This bar closes the bottom of a ball thrower's head frame and carries the lower wheel's drive. Take x from its middle.

- Uprights, 20 mm square, rise from its ends with centre lines at x = ±235.
- Two 20 mm square posts stand on its top face at x = 83 and 163. They carry the motor and its overhung wheel, whose middle is at x = 0.
- The wheel's guard is bolted on at x = 57 and −77. At each place a spacer's 9 mm shank enters from above as far as the bar's lower wall, and its M6 bolt goes on through.

Each ball presses the wheel down with up to 370 N, 300,000 times. When the head tilts, the bar swings over a yoke whose top lies 24 mm below the bar's centre line. We build 300 a year, for dusty halls and damp vans.

The overhung wheel loads the two posts in opposite directions. The near one pushes with 370 × 163 / 80 = 754 N and the far one pulls with 384 N.

Square S235 tube of 20 mm with a 2 mm wall lines up with uprights and posts, so every joint is flat on flat. If I take the ends as hinged, which is the severe case, the bending moment at the guard hole at x = 57 is 185 N × 292 mm = 54 N m. With the holes taken out of both walls that is about 120 MPa, half the yield. The welded corners relieve it further, but over 300,000 shots the edge of the hole still needs a fatigue test.

Both ends are mitred at 45°, with 470 mm between the uprights' centre lines. The guard holes are stepped: 9.2 mm in the upper wall lets the shank in, and 6.6 mm in the lower wall passes only the bolt, so the shank has a wall to stop against.

The underside clears the yoke by 14 mm, which leaves room for bolt heads. The bar is sawn, drilled, welded and powder-coated.

The model, in CadQuery:

```python
"""Lower bar, lying along z with +x up. z = 0 is the upright's centre line at the brief's x = -235; GUARD_BOLT_X counts from the middle the other way."""

from math import radians, tan
import cadquery as cq

FRAME_TUBE = (20, 20, 2, 3)
CLEAR = {3: 3.4, 4: 4.5, 5: 5.5, 6: 6.6, 8: 9}  # clearance holes
FRAME_X = 235  # middle of the head's uprights
FRAME_BOLT = 6
GUARD_BOLT_X = (-57, 77)
SHANK_HOLE = 9.2


def sawn(tube, length, start=0, end=0):
    """A rectangular tube along z, with its ends mitred across x."""
    width, depth, wall, corner = tube
    base = cq.Workplane("XY", origin=(0, 0, -width))
    outer = base.rect(width, depth).extrude(length + 2 * width).edges("|Z").fillet(corner)
    bore = (
        base.rect(width - 2 * wall, depth - 2 * wall)
        .extrude(length + 2 * width)
        .edges("|Z")
        .fillet(corner - wall)
    )
    rise, fall = width * tan(radians(start)), width * tan(radians(end))
    mitres = (
        cq.Workplane("XZ")
        .polyline([(-width, -rise), (width, rise), (width, length + fall), (-width, length - fall)])
        .close()
        .extrude(depth, both=True)
    )
    return outer.cut(bore).intersect(mitres)


result = (
    sawn(FRAME_TUBE, 2 * FRAME_X, 45, -45)
    .copyWorkplane(cq.Workplane("YZ", origin=(FRAME_TUBE[0] / 2, 0, FRAME_X)))
    .pushPoints([(0, -x) for x in GUARD_BOLT_X])
    .cboreHole(CLEAR[FRAME_BOLT], SHANK_HOLE, 2 * FRAME_TUBE[2])
)
```
